This ring sits on a trailer's wheel spindle and carries the bearing's 19 tapered rollers. Sizes are in mm, with z measured along the axis from the ring's front face.

- Spindle 31.75 across; shoulder at z 16.764, 42.5 across, with a 3.5 fillet.
- Rollers taper 1.85° a side. Their axes lie at 13.45° and meet at z −86.05. Small ends are 90.5 from that apex, large ends 102. The large end is a sphere of radius 78 with 0.35 corners.
- The ring must guide the large ends and stop the rollers from sliding off the front. A roller can lift 0.5 in the finished bearing, and 1.2 during assembly.
- The cage's bore is 40.5 at the front; its inside is 50 across near the large ends.
- Worst load 42 kN radial: 11.5 kN on one roller, which pushes 0.74 kN toward its large end.
- Grease, up to 120 °C.
- 500,000 a year.

The rollers' inner sides lie at 13.45 − 1.85 = 11.6°, so the raceway does too. At 11.5 kN on one line it has to be hard: 100Cr6, forged as a plain ring, turned, hardened through, tempered and ground.

The large rib takes the 0.74 kN. It is 2.9 mm wide at its root and stands square on the raceway. The spherical ends touch it (102 − 78) × sin 1.85° = 0.77 mm up, so the grinding undercut stops at 0.48 mm.

The small rib is 38.6 mm across. A roller must lift about 1 mm to pass it, which assembly allows and service doesn't. It stays 0.2 mm clear of the rollers, so that only the large rib guides. A round relief at its foot lets the wheel run out and leaves 2.1 mm of wall.

At the back, a 5.5 mm radius clears the spindle's fillet, and the flat face starts 39.4 mm across, inside the 42.5 mm shoulder.

The model, in CadQuery:

```python
"""Inner ring."""

from math import cos, radians, sin, sqrt
import cadquery as cq

RACE_ANGLE = 11.6
CONE_LENGTH = 102  # apex to large rib
BORE = 31.75  # ABMA 19.2, for a 1 1/4 inch spindle
WIDTH = 16.764  # ABMA 19.2
FACE_D = 39.4  # inner edge of the back face
BACK_R, BACK_DEPTH = 5.5, 4.2  # clears the standard's 3.5 shaft fillet
FRONT_CHAMFER = 1
RIB_D = 45.5
RIB_WIDTH = 2.9  # at its root; centres the rollers on the 11.811 cup at the standard's 15.875 overall width
SMALL_RIB_D = 38.6  # to pass it, a roller must lift 1.0; its window and the cage's float allow under 0.6
SMALL_RIB_GAP = 0.2  # to the rollers
RELIEF_R, RELIEF_DEPTH = 0.5, 0.3  # grinding relief at the small rib
UNDERCUT_R, UNDERCUT_DEPTH = 0.35, 0.15  # grinding relief in the large rib's face, below where the rollers bear
RUN_OUT = 1  # its floor is level and leaves the raceway so far from the rib
EDGE = 0.2  # edge breaks, and the step from the back face down to its radius
APEX_Z = WIDTH - RIB_WIDTH - CONE_LENGTH * cos(radians(RACE_ANGLE))
ROLLER_LENGTH = 11.5
ROLLER_START = CONE_LENGTH - ROLLER_LENGTH  # apex to small end


def on_cone(angle, along, out=0):
    """(r, z) on the ring of the point so far along a cone from the apex, and so far outside it."""
    a = radians(angle)
    return cq.Vector(along * sin(a) + out * cos(a), APEX_Z + along * cos(a) - out * sin(a))


def on_rib(along, r):
    """The point at radius r on a rib's face, which stands square on the raceway."""
    a = radians(RACE_ANGLE)
    return on_cone(RACE_ANGLE, along, (r - along * sin(a)) / cos(a))


def chamfered(before, corner, after, size):
    """The two ends of the chamfer that replaces a corner of the section."""
    return [corner + (p - corner).normalized() * size for p in (before, after)]


SMALL_ROOT = ROLLER_START - SMALL_RIB_GAP
SMALL_EDGE, LARGE_EDGE = on_rib(SMALL_ROOT, SMALL_RIB_D / 2), on_rib(CONE_LENGTH, RIB_D / 2)
RELIEF_START = on_cone(RACE_ANGLE, SMALL_ROOT, RELIEF_R - RELIEF_DEPTH)
RACE_START = on_cone(RACE_ANGLE, SMALL_ROOT + RELIEF_R + sqrt(RELIEF_DEPTH * (2 * RELIEF_R - RELIEF_DEPTH)))
RACE_END = on_cone(RACE_ANGLE, CONE_LENGTH - RUN_OUT)
UNDERCUT = on_rib(CONE_LENGTH + UNDERCUT_DEPTH - UNDERCUT_R, RACE_END.x + UNDERCUT_R)
RIB_START = on_rib(
    CONE_LENGTH,
    UNDERCUT.x
    + sqrt(UNDERCUT_DEPTH * (2 * UNDERCUT_R - UNDERCUT_DEPTH)) * cos(radians(RACE_ANGLE))
    + (UNDERCUT_R - UNDERCUT_DEPTH) * sin(radians(RACE_ANGLE)),
)
BACK_LIP, BORE_END = cq.Vector(FACE_D / 2 - EDGE, WIDTH - EDGE), cq.Vector(BORE / 2, WIDTH - BACK_DEPTH)
BACK_FACE = cq.Vector(FACE_D / 2, WIDTH)

mouth, front = cq.Vector(BORE / 2, 0), cq.Vector(SMALL_RIB_D / 2, 0)
back, floor = cq.Vector(RIB_D / 2, WIDTH), cq.Vector(RACE_END.x, UNDERCUT.y)

result = (
    cq.Workplane("XZ")
    .moveTo(BORE_END.x, BORE_END.y)
    .polyline(
        [
            *chamfered(BORE_END, mouth, front, FRONT_CHAMFER),
            *chamfered(mouth, front, SMALL_EDGE, EDGE),
            *chamfered(front, SMALL_EDGE, RELIEF_START, EDGE),
            RELIEF_START,
        ],
        includeCurrent=True,
    )
    .radiusArc(RACE_START, RELIEF_R)
    .polyline([RACE_END, floor], includeCurrent=True)
    .radiusArc(RIB_START, UNDERCUT_R)
    .polyline(
        [
            *chamfered(RIB_START, LARGE_EDGE, back, EDGE),
            *chamfered(LARGE_EDGE, back, BACK_FACE, EDGE),
            BACK_FACE,
            BACK_LIP,
        ],
        includeCurrent=True,
    )
    .radiusArc(BORE_END, -BACK_R)
    .close()
    .revolve(360, (0, 0, 0), (0, 1, 0))
)
```
